- Drives a toothed belt, HTD 5M and 9 mm wide, from a small servo motor in a robot's forearm. The driven pulley has 30 teeth, and the speed must drop by 1.5.
- Datum: the motor's mounting face; distances run along the shaft.
- The shaft is 8 mm thick and ends at 20 mm. It has a flat, 0.5 mm deep, from 4 mm on.
- The belt runs from 8.5 to 17.5 mm. The driven pulley guides its outer edge only.
- Free room: from the motor's plate at 4 mm to a cover at 31 mm.
- Torque is 0.32 N m, and about 1 N m at peak, in both directions, at up to 5,250 rpm.
- The pulley must come off with a hand tool. 1,200 a year.

A drop of 1.5 to 30 teeth means 20 teeth here, on a rim 30.7 mm across. At 1 N m the belt pulls with 1 / 0.0159 = 63 N, which aluminium 6061 carries easily, and it keeps the fast-turning mass low.

The blank is turned, and the teeth are then milled. The grooves are 2.2 mm deep with a 1.6 mm radius, and the tooth tips are rounded to R0.5 so that they don't dig into the roots of the belt's teeth.

It is 12 mm wide for the 9 mm belt. One flange, 1.2 mm thick, guides the belt's motor side, since the other pulley guides the outer edge.

An M3 set screw bears on the shaft's flat, which locks it in both directions. Its hole enters through the bottom of a groove, so no tooth is cut away.

CAD program (build123d, mm):

```python
"""Bend motor pulley. z = 0 is the flange's outer face, 7 mm from the motor's mounting face; z runs toward the shaft's end."""

import math
from typing import NamedTuple
from build123d import *

STOCK = 3
LEAD_IN = 0.5
CORD_GROOVE = 3
RAMP_LONG, RAMP_ANGLE, RAMP_ROUND = 1.5, 20, 2  # lead-in of a bore that an O-ring enters, ISO 3601-2
PITCH = {3: 0.5, 4: 0.7, 5: 0.8, 6: 1, 8: 1.25, 10: 1.5, 12: 1.75, 16: 2}
SMALL_SHAFT = 8
BELT_PITCH = 5
PITCH_LINE = 0.57
GROOVE_R = 1.6
GROOVE_DEEP = 2.2
TOOTH_ROUND = 0.5
ROLL_TEETH = (30, 48)
PULLEY_WIDE, PULLEY_FLANGE = 12, 1.2
BEND_TEETH = (20, 30)
UP, DOWN, REAR, FRONT, FAR, NEAR = (Vector(*v) for v in ((0, 0, 1), (0, 0, -1), (1, 0, 0), (-1, 0, 0), (0, 1, 0), (0, -1, 0)))
ORIGIN = Vector(0, 0, 0)


def facing(way, point=ORIGIN):
    """The plane through a point that looks that way."""
    across = FAR if abs(way.X) > 0.9 else REAR
    return Plane(point, x_dir=across - way * way.dot(across), z_dir=way)


def at(way, point=ORIGIN, turn=0):
    """The place of a piece whose own z points that way."""
    return facing(way, point).location * Rot(0, 0, turn)


def outline(corners):
    """A sketch through corners (x, y), or (x, y, radius) where they are rounded."""
    with BuildSketch() as sketch:
        with BuildLine():
            Polyline([c[:2] for c in corners], close=True)
        make_face()
        for x, y, radius in (c for c in corners if len(c) == 3):
            fillet(sketch.vertices().sort_by_distance((x, y, 0))[0], radius)
    return sketch.sketch


def oblong(x0, x1, y0, y1, radius=0):
    return outline([(x, y, radius) if radius else (x, y) for x, y in ((x0, y0), (x1, y0), (x1, y1), (x0, y1))])


def pad(sketch, plane, high, draft=0.0, mode=Mode.ADD):
    """Extrudes a sketch from a plane; a negative height goes behind the plane."""
    way = plane.z_dir * math.copysign(1, high)
    faces = [f if f.normal_at().dot(way) > 0 else -f for f in (plane * sketch).faces()]
    return extrude(faces, abs(high), dir=way, taper=draft, mode=mode)


def turned(profile, plane=Plane.XY, mode=Mode.ADD):
    """Revolves a profile of (radius, height) about the plane's z."""
    revolve(plane.location * (Plane.XZ * outline(profile)), Axis(plane.origin, plane.z_dir), mode=mode)


def stepped(*steps, bore=0):
    """The profile of a shaft or sleeve, from steps of (diameter, from, to)."""
    return [(bore / 2, steps[0][1]), *((d / 2, z) for d, *ends in steps for z in ends), (bore / 2, steps[-1][2])]


def broken(profile, size=0.4):
    """The profile with its outer corners chamfered, as lead-ins."""
    points = [Vector(*p) for p in profile]
    sense = sum(a.cross(b).Z for a, b in zip(points, points[1:] + points[:1]))
    out = []
    for before, here, after in zip(points[-1:] + points, points, points[1:] + points[:1]):
        a, b = here - before, after - here
        if here.X and a.cross(b).Z * sense > 0 and abs(a.dot(b)) < 1e-6 and min(a.length, b.length) > 2.2 * size:
            out += [here - a.normalized() * size, here + b.normalized() * size]
        else:
            out.append(here)
    return [(round(p.X, 4), round(p.Y, 4)) for p in out]


class Holes(NamedTuple):
    """Like holes: "drill", "blind" (with the drill's point), "tap", "ream", "sink" (flat-bottomed), "bore" (with a ramp for an O-ring), "seat" (bored, with a lead-in) or "groove" (for an O-ring in a face).
    way points out of the metal; above is how far metal may stand over the points."""
    kind: str
    way: Vector
    points: list
    d: float
    depth: float
    above: float = 0

    def places(self, lift=0.0):
        return [at(self.way, Vector(p) + self.way * lift) for p in self.points]

    def profile(self):
        r = self.d / 2
        if self.kind == "tap":  # the tap drill goes three pitches deeper
            return stepped((self.d - PITCH[self.d], -self.depth - 3 * PITCH[self.d], -self.depth), (self.d, -self.depth, self.above))
        if self.kind == "groove":
            return stepped((self.d + CORD_GROOVE, -self.depth, 0), bore=self.d - CORD_GROOVE)
        if self.kind == "blind":
            return [(0, -self.depth - 0.3 * self.d), (r, -self.depth), (r, self.above), (0, self.above)]
        if self.kind == "bore":
            return [(0, -self.depth), (r, -self.depth), (r, -RAMP_LONG, RAMP_ROUND), (r + RAMP_LONG * math.tan(math.radians(RAMP_ANGLE)), 0), (0, 0)]
        if self.kind == "seat":
            return [(0, -self.depth), (r, -self.depth), (r, -LEAD_IN), (r + LEAD_IN, 0), (0, 0)]
        return stepped((self.d, -self.depth, self.above))

    def threads(self):
        return [{"male": False, "d": self.d, "pitch": PITCH[self.d], "from": Vector(p), "to": Vector(p) - self.way * self.depth} for p in self.points]


class Flat(NamedTuple):
    """A milled face or pocket: all that stands over it, within wide x long, is cut away."""
    way: Vector
    centre: tuple
    wide: float
    long: float
    above: float = 2 * STOCK
    corner: float = 10.5


def machine(cuts):
    """Cuts faces and holes into the piece that is being built, in their order."""
    for cut in cuts:
        if isinstance(cut, Flat):
            pad(oblong(-cut.wide / 2, cut.wide / 2, -cut.long / 2, cut.long / 2, cut.corner), facing(cut.way, cut.centre), cut.above, mode=Mode.SUBTRACT)
        else:
            hole = Solid.revolve((Plane.XZ * outline(cut.profile())).face(), 360, Axis.Z)
            add([place * hole for place in cut.places()], mode=Mode.SUBTRACT)


def pulley_r(teeth):
    return round(teeth * BELT_PITCH / (2 * math.pi) - PITCH_LINE, 2)


def groove_side(teeth):
    """One side of a pulley's groove on +x: its root, where its arc turns into the tooth's rounded tip, and where that runs into the rim."""
    r = pulley_r(teeth)
    middle, inner = r - GROOVE_DEEP + GROOVE_R, r - TOOTH_ROUND
    way = REAR.rotate(Axis.Z, math.degrees(math.acos((middle ** 2 + inner ** 2 - (GROOVE_R + TOOTH_ROUND) ** 2) / (2 * middle * inner))))
    return REAR * (r - GROOVE_DEEP), REAR * middle + (way * inner - REAR * middle).normalized() * GROOVE_R, way * r


class Pulley(NamedTuple):
    """An HTD 5M pulley with one flange; the two of a belt face opposite ways."""
    teeth: int
    bore: float
    holes: list

    def profile(self):
        d = 2 * pulley_r(self.teeth)
        return broken(stepped((d + 5, 0, PULLEY_FLANGE), (d, PULLEY_FLANGE, PULLEY_WIDE), bore=self.bore), 0.3)

    def build(self):
        root, flank, tip = groove_side(self.teeth)
        with BuildSketch() as groove:
            with BuildLine():
                RadiusArc(root, flank, GROOVE_R)
                RadiusArc(flank, tip, -TOOTH_ROUND)
                Polyline(tip, tip + REAR, (tip.X + 1, 0))
                mirror(about=Plane.XZ)
            make_face()
        with BuildPart() as pulley:
            turned(self.profile())
            with BuildSketch(Plane.XY.offset(PULLEY_FLANGE)):
                with PolarLocations(0, self.teeth):
                    add(groove.sketch)
            extrude(amount=PULLEY_WIDE, mode=Mode.SUBTRACT)
            machine(self.holes)
        return pulley.part


def set_screw_pulley(teeth, bore):
    start = [(bore / 2 + 8, 0, PULLEY_WIDE / 2)]
    return Pulley(teeth, bore, [Holes("sink", REAR, start, 3.1, 0, pulley_r(teeth) - start[0][0]), Holes("tap", REAR, start, 3, 9.5)])


ROLL_MOTOR_PULLEY, BEND_MOTOR_PULLEY = (set_screw_pulley(teeth[0], SMALL_SHAFT) for teeth in (ROLL_TEETH, BEND_TEETH))

result = BEND_MOTOR_PULLEY.build()
```
